This panel closes the left side of a bedroom dresser and carries half its loaded weight, about 900 N, down to two feet. Heights are from its lower edge, and depths from its mid-depth line. The top lies at 764 mm; the front border and the thin back lie 182.5 mm ahead and behind.

Rails 20 mm thick meet the inner face, centred 172.5 mm ahead and behind. Their 8 mm dowels stand out 10 mm at heights 20, 70, 270, 286, 478, 494, 692.5 and 742.5. Dowels 8 x 30 also join the border at heights 139.5, 389.5 and 639.5, the top at depths 0 and ±130, and the feet 152.5 and 97.5 ahead and 92.5 and 147.5 behind. The top and border each take 10 mm of a dowel, the feet 15 mm. The outer face is seen and painted. We need 6,000 a year.

A painted face with joints on five sides suits MDF: it has no grain to show and stays flat. I saw the panel to 365 x 764 mm, bore it, and spray it silver.

The thickness follows from the dowels. At 15 mm, a hole 10.5 mm deep in the inner face leaves 4.5 mm, so nothing breaks through to the painted side. An 8 mm hole centred in an edge leaves 3.5 mm on each side. Strength is not in question: 900 N over 15 x 365 mm is 0.16 MPa.

The edge holes for the top and border are 20.5 mm deep, because those neighbours take only 10 mm of each 30 mm dowel. The holes for the feet are 15.5 mm, which shares the dowel equally. Every hole has 0.5 mm of extra depth for glue. All sixteen rail holes are on one face, so they can be bored without turning the panel over.

The model, in OpenSCAD:

```openscad
// Left end.

$fn = 96;

DEPTH = 400;
HEIGHT = 867;
FOOT_H = 88;
FACE_H = HEIGHT - FOOT_H;
MOULD_T = 32;
PANEL_T = 15;
BACK_T = 3;
END_D = DEPTH - MOULD_T - BACK_T;
END_H = FACE_H - PANEL_T;
RAIL_T = 20;
RAIL_H = 91.5;
DRAWER_RAIL_H = 43;
FRAME_Y = (END_D - RAIL_T) / 2;
TOP_RAIL_Z = END_H - RAIL_H;
PITCH = 208;
LEVELS = [for (k = [0:2]) RAIL_H + k * PITCH];
FOOT_SETBACK = 12;
DOWEL_D = 8;
GLUE_ROOM = 0.5;
SHALLOW = 10;
HALF = 15;
DEEP = 20;
RAIL_DOWELS = [20, 70];
DRAWER_RAIL_DOWELS = [-8, 8];
TOP_DOWELS = [-130, 0, 130];
STILE_DOWELS = [-250, 0, 250];
WING_DOWELS = [50, 105];
REAR_DOWELS = [35, 90];
BOTH = [-1, 1];
eps = 0.01;

// Dowel holes that go down from a face at z = 0 that faces outwards.
module dowel_holes(depth, points) {
    for (p = points)
        translate([p[0], p[1], -depth - GLUE_ROOM])
            cylinder(d = DOWEL_D, h = depth + GLUE_ROOM + eps);
}

LONG_RAIL_DOWEL_Z = [for (rail = [0, TOP_RAIL_Z], z = RAIL_DOWELS) rail + z];
DRAWER_RAIL_DOWEL_Z = [for (k = [1:2], z = DRAWER_RAIL_DOWELS) LEVELS[k] - DRAWER_RAIL_H / 2 + z];
FOOT_DOWEL_Y = concat(
    [for (y = WING_DOWELS) FOOT_SETBACK - MOULD_T - END_D / 2 + y],
    [for (y = REAR_DOWELS) END_D / 2 - y]
);

module end() {
    difference() {
        translate([-PANEL_T / 2, -END_D / 2, 0])
            cube([PANEL_T, END_D, END_H]);

        // inner
        translate([PANEL_T / 2, 0, 0])
            rotate([90, 0, 90])
                dowel_holes(SHALLOW, [for (s = BOTH, z = concat(LONG_RAIL_DOWEL_Z, DRAWER_RAIL_DOWEL_Z)) [s * FRAME_Y, z]]);

        // front
        translate([0, -END_D / 2, 0])
            rotate([90, 0, 0])
                dowel_holes(DEEP, [for (z = STILE_DOWELS) [0, FACE_H / 2 + z]]);

        // top
        translate([0, 0, END_H])
            dowel_holes(DEEP, [for (y = TOP_DOWELS) [0, y]]);

        // bottom: faces down, local x along y
        rotate([180, 0, 90])
            dowel_holes(HALF, [for (y = FOOT_DOWEL_Y) [y, 0]]);
    }
}

end();
```
